- Seals a flat steel panel against a milled iron wall on a robot's base, where dust, oil and splashed water reach it (IP54).
- Datum: panel centre, u across, v up.
- Panel: 132 x 182 mm, held by four M6 screws at (±56, ±81).
- Opening in the wall: u = −52 to 52, v = −71 to 14.
- A battery box passes through it, u = −38 to 38, v = −67 to 7.
- The tightened joint may stand at most 2 mm open.
- The panel comes off for repairs, so a fitter must be able to renew the seal without glue.
- 1,500 a year.

A flat joint with four screws needs a flat sheet seal. NBR stands the oil and grease round the machine. It is cut in one stroke on a steel-rule die, which suits 1,500 plain outlines a year.

The sheet is 1.5 mm thick and is meant to be squeezed to 1.2 mm. That 20% takes up the unevenness of panel and wall, and stays inside the 2 mm allowed.

The outline follows the panel and the window follows the wall's opening, so no rubber hangs in the way of the battery box. The narrowest band beside the window is 66 − 52 = 14 mm. The four Ø6.6 holes keep 6.7 mm of rubber to the outer edge. They also hold the gasket in place on the screws, so it needs no glue.

The part in CadQuery (millimetres):

```python
"""Battery gasket."""

import cadquery as cq

CLEARANCE = {6: 6.6}  # ISO 273

BATTERY_PANEL = (132, 182)
BATTERY_PANEL_BOLTS = (112, 162)
BATTERY_OPENING = (-52, 52, -71, 14)
GASKET_THICK = 1.5
corner = 3

u0, u1, v0, v1 = BATTERY_OPENING

result = (
    cq.Workplane("XY")
    .rect(*BATTERY_PANEL)
    .extrude(GASKET_THICK)
    .edges("|Z")
    .chamfer(corner)
    .faces(">Z")
    .workplane(origin=(0, 0, 0))
    .rarray(*BATTERY_PANEL_BOLTS, 2, 2)
    .hole(CLEARANCE[6])
    .moveTo((u0 + u1) / 2, (v0 + v1) / 2)
    .rect(u1 - u0, v1 - v0)
    .cutThruAll()
)
```
